- Joins a flat-topped electronics box to the round tube of a torque transducer.
- Datum: the tube's rear end and axis. The tube is 34 mm outside, 25 mm inside, with M3 threads at 32, 48 and 64 mm on the box side. A flange starts at 97.4 mm.
- The box is 32 mm wide. Its two stops meet this part 26 mm below the axis, where M4 screws come up from the box at 5.5 and 89 mm. A gasket lies between.
- An M6 x 0.75 barrel sensor at 20.5 mm looks at a wheel inside the tube, and its gap must be adjustable.
- Four coil leads in a 4 mm insulating bush cross at 74 mm.
- Carries about 0.2 kg, in oil mist.
- 1,000 a year.

The section is the same all along: a 17 mm radius on top, a flat foot below. That suits an extrusion in 6063, cut to 94 mm so it ends 3.4 mm short of the flange. Milling the hollow from solid would cost machine time on every piece.

The foot is 32 mm wide, like the box, with upright sides 8 mm high. They then slope in to 23 mm where the metal meets the tube, which seats it against rocking.

On the centre line it is 26 - 17 = 9 mm thick. Three 6.5 mm counterbores, 3.2 mm deep, sink the M3 heads below the gasket face. An M3 x 10 screw then reaches 4.2 mm into the tube's 4.5 mm wall and stays out of the bore. The same 9 mm gives thread for the M4 screws and for the sensor, which is screwed in or out to set its gap. A plain 4 mm hole takes the bush.

The part in build123d (millimetres):

```python
"""Saddle. z runs along the tube's axis from its rear end; x points down, to the box."""

import math
from build123d import *

def start(steps, index):
    """Where that step begins."""
    return sum(step[1] for step in steps[:index])


MOTOR_LEN = 197
GEARBOX_LEN = 50.9
X_GEARBOX = MOTOR_LEN
X_TRANSDUCER = X_GEARBOX + GEARBOX_LEN
CLEAR = {2: 2.4, 3: 3.4, 4: 4.5, 5: 5.5}  # clearance holes
COLLAR = [(33.5, 13.1), (28.46, 2), (26.1, 2), (28.46, 2), (26.6, 2), (28, 6, 1)]  # pilot and thread
X_TUBE = X_TRANSDUCER + start(COLLAR, 1)
TUBE_D = 34
SADDLE_LEN, BOX_W, SADDLE_FOOT, SADDLE_SHOULDER, SADDLE_TOP_W = 94, 32, 26, 18, 23  # foot, shoulder: below the axis
SADDLE_SCREWS, SADDLE_SINK = [32, 48, 64], (6.5, 3.2)
SENSOR_AT = 20.5
SENSOR_THREAD = (6, 0.75)
COIL_HOLE_AT = 74
COIL_HOLE_D = 4
BOX_LEN = 107
X_BOX = X_TUBE + SADDLE_LEN - BOX_LEN
BOX_SCREWS = [18.5, 102]


def polar(radius, degrees):
    return radius * math.cos(math.radians(degrees)), radius * math.sin(math.radians(degrees))


def saddle_outline():
    lip = math.sqrt(TUBE_D ** 2 - SADDLE_TOP_W ** 2) / 2
    side = [(lip, SADDLE_TOP_W / 2), (SADDLE_SHOULDER, BOX_W / 2), (SADDLE_FOOT, BOX_W / 2)]
    with BuildSketch() as outline:
        with BuildLine():
            Polyline(*side, *[(x, -y) for x, y in side[::-1]])
            ThreePointArc((lip, -SADDLE_TOP_W / 2), (TUBE_D / 2, 0), side[0])
        make_face()
    return outline.sketch


def radial(radius, z, degrees=0):
    """A plane square to a radius: its z points outward and its x along the axis."""
    return Plane(origin=(*polar(radius, degrees), z), x_dir=(0, 0, 1), z_dir=(*polar(1, degrees), 0))


with BuildPart() as saddle:
    extrude(saddle_outline(), SADDLE_LEN, dir=(0, 0, 1))
    with Locations([radial(SADDLE_FOOT, z) for z in SADDLE_SCREWS]):
        CounterBoreHole(CLEAR[3] / 2, SADDLE_SINK[0] / 2, SADDLE_SINK[1])
    for d, places in ((4, [X_BOX + x - X_TUBE for x in BOX_SCREWS]), (SENSOR_THREAD[0], [SENSOR_AT]), (COIL_HOLE_D, [COIL_HOLE_AT])):
        with Locations([radial(SADDLE_FOOT, z) for z in places]):
            Hole(d / 2)

result = saddle.part
```
